When the lever of a citrus press comes down, its round 17.5 mm iron shank, dipping 50°, has to land softly on the end of an iron lug, and this part goes between them. The lug is 27 mm wide and 10 mm thick with rounded edges, sticks out about 35 mm, and has a bead 0.8 mm proud of its upper and lower faces, 8 mm behind the tip; the shank meets the upper front edge and may press on it with 400 N. The linkage reaches dead centre only 6 mm beyond first contact and must never get there. Peel oil and juice drip on it, it must come off for replacement without tools, and the yearly need is 30,000.

A rubber cap that stretches over the lug needs no screw and pulls off by hand. NBR is chosen because it withstands peel oil, and it is compression moulded.

The pocket is 25.5 × 8.5 mm, which is 1.5 mm less than the lug each way, so the rubber grips. It is 21.5 mm deep and reaches well past the bead, which holds it on.

The 6 mm limit sets the thickness. Along the line of the blow there is about 3.8 mm of rubber between the shank and the iron edge. Even crushed flat, it stops the lever some 2 mm before dead centre.

The outside is 34 × 16 × 25 mm. Its front edges are rounded to 4.5 mm, so the shank meets a curve and not a sharp corner that would tear.

CAD program (FreeCAD, mm):

```python
"""Bumper. Its origin lies on the tip of the lug."""

import FreeCAD as App
import Part
from FreeCAD import Vector

LUG_W = 27
LUG_T = 10
BUMPER_L, BUMPER_W, BUMPER_H, BUMPER_WALL, BUMPER_R = 25, 34, 16, 3.5, 4.5
SQUEEZE = 1.5

bumper = Part.makeBox(
    BUMPER_L, BUMPER_W, BUMPER_H,
    Vector(BUMPER_WALL - BUMPER_L, -BUMPER_W / 2, -BUMPER_H / 2),
)
# the edges along X and those around the front face
front_edges = [e for e in bumper.Edges if e.BoundBox.XMax > 0]
bumper = bumper.makeFillet(BUMPER_R, front_edges)
back = min(bumper.Faces, key=lambda f: f.CenterOfMass.x)
bumper = bumper.makeFillet(2, back.Edges)

pocket_w = LUG_W - SQUEEZE
pocket_t = LUG_T - SQUEEZE
pocket = Part.makeBox(
    2 * BUMPER_L, pocket_w, pocket_t,
    Vector(-2 * BUMPER_L, -pocket_w / 2, -pocket_t / 2),
)
pocket = pocket.makeFillet(2.5, pocket.Edges)

result = bumper.cut(pocket)
Part.show(result)
```
